Two of these plates, one above the other, join the front half of an articulated loader to its steering hinge. The datum is the hinge's vertical axis. A 90 mm round boss on that axis is welded into each plate. A cross plate's face stands 299.7 mm ahead; your plate is welded to it. Two upright webs, inner faces 65 mm either side of centre, run back from the cross plate and stop 100 mm short of the axis.

For transport, a 30 mm pin drops through both plates 105 mm behind the axis and locks the hinge. Otherwise it is parked 165 mm behind the axis, and the plates swing 45° each way past it.

Each plate takes 4.5 kNm of steering moment, also with the lock pin in, and 30 kN fore and aft. Mud and salt. 400 a year.

The webs set the width at 130 mm. In 20 mm S355, the 4.5 kNm bends the plate in its own plane to 80 MPa ahead of the boss, even without help from the webs. Beside the boss about 20 mm is left on each side, so 30 kN gives 38 MPa there.

Behind the boss the plate narrows to a rounded tail for the lock pin. If someone steers with the pin in, it takes 4.5 kNm / 0.105 m = 43 kN, or 71 MPa of bearing pressure in the 20 mm thickness. The tail's radius of 38 mm leaves 22.5 mm of steel round the 31 mm hole. It ends 143 mm behind the axis and so swings past the parked pin with 7 mm to spare.

All this is one flat outline, laser-cut with both holes. The boss hole is 90.3 mm, for a sliding fit before welding.

The model, in FreeCAD:

```python
"""Hinge arm. Its tail takes the frame lock pin."""

import math
import FreeCAD as App
import Part
from FreeCAD import Vector

STEER_Y = 800
STEER_BOSS_D = 90
HINGE_ARM_T = 20
FRAME_LOCK_HOLE = 31
FRAME_LOCK_TAIL = 38
FRAME_LOCK_Y = 105
ROLL_FLOAT = 0.3
ROLL_TUBE_Y = (295, 475)
TRUNNION_D = 130
SWIVEL_T = 20
WELD_PLAY = 0.3
FLANGED_BUSHES = {130: (140, 45, 160, 5), 40: (46, 40, 60, 3), 30: (36, 40, 48, 3)}  # bore: outside, length in the seat, flange across, flange thickness


def sin(degrees):
    return math.sin(math.radians(degrees))


def cos(degrees):
    return math.cos(math.radians(degrees))


def polar(r, angle):
    return r * cos(angle), r * sin(angle)


ROLL_THRUST = FLANGED_BUSHES[TRUNNION_D][3] + ROLL_FLOAT
SWIVEL_Y = ROLL_TUBE_Y[1] + ROLL_THRUST
SWIVEL_X = TRUNNION_D / 2
SWIVEL_BACK = SWIVEL_Y + SWIVEL_T

root = SWIVEL_BACK - STEER_Y

# The right side: up from the root, round the boss, then straight to the tail
r = SWIVEL_X - 1
normal = math.degrees(math.atan2(FRAME_LOCK_Y, -1) - math.acos((r - FRAME_LOCK_TAIL) / math.hypot(1, FRAME_LOCK_Y)))
corner = Vector(SWIVEL_X, root, 0)
boss_start, boss_middle, boss_end = [Vector(1, 0, 0) + Vector(*polar(r, normal * f), 0) for f in (0, 0.5, 1)]
tail_start = Vector(0, FRAME_LOCK_Y, 0) + Vector(*polar(FRAME_LOCK_TAIL, normal), 0)
tail_tip = Vector(0, FRAME_LOCK_Y + FRAME_LOCK_TAIL, 0)


def opposite(p):
    """The same point on the left side."""
    return Vector(-p.x, p.y, p.z)


outline = [
    Part.LineSegment(opposite(corner), corner),
    Part.LineSegment(corner, boss_start),
    Part.Arc(boss_start, boss_middle, boss_end),
    Part.LineSegment(boss_end, tail_start),
    Part.Arc(tail_start, tail_tip, opposite(tail_start)),
    Part.LineSegment(opposite(tail_start), opposite(boss_end)),
    Part.Arc(opposite(boss_end), opposite(boss_middle), opposite(boss_start)),
    Part.LineSegment(opposite(boss_start), opposite(corner)),
]
face = Part.Face(Part.Wire([curve.toShape() for curve in outline]))

arm = face.extrude(Vector(0, 0, HINGE_ARM_T))
for d, y in ((STEER_BOSS_D + WELD_PLAY, 0), (FRAME_LOCK_HOLE, FRAME_LOCK_Y)):
    arm = arm.cut(Part.makeCylinder(d / 2, HINGE_ARM_T + 2, Vector(0, y, -1)))

result = arm
Part.show(result)
```
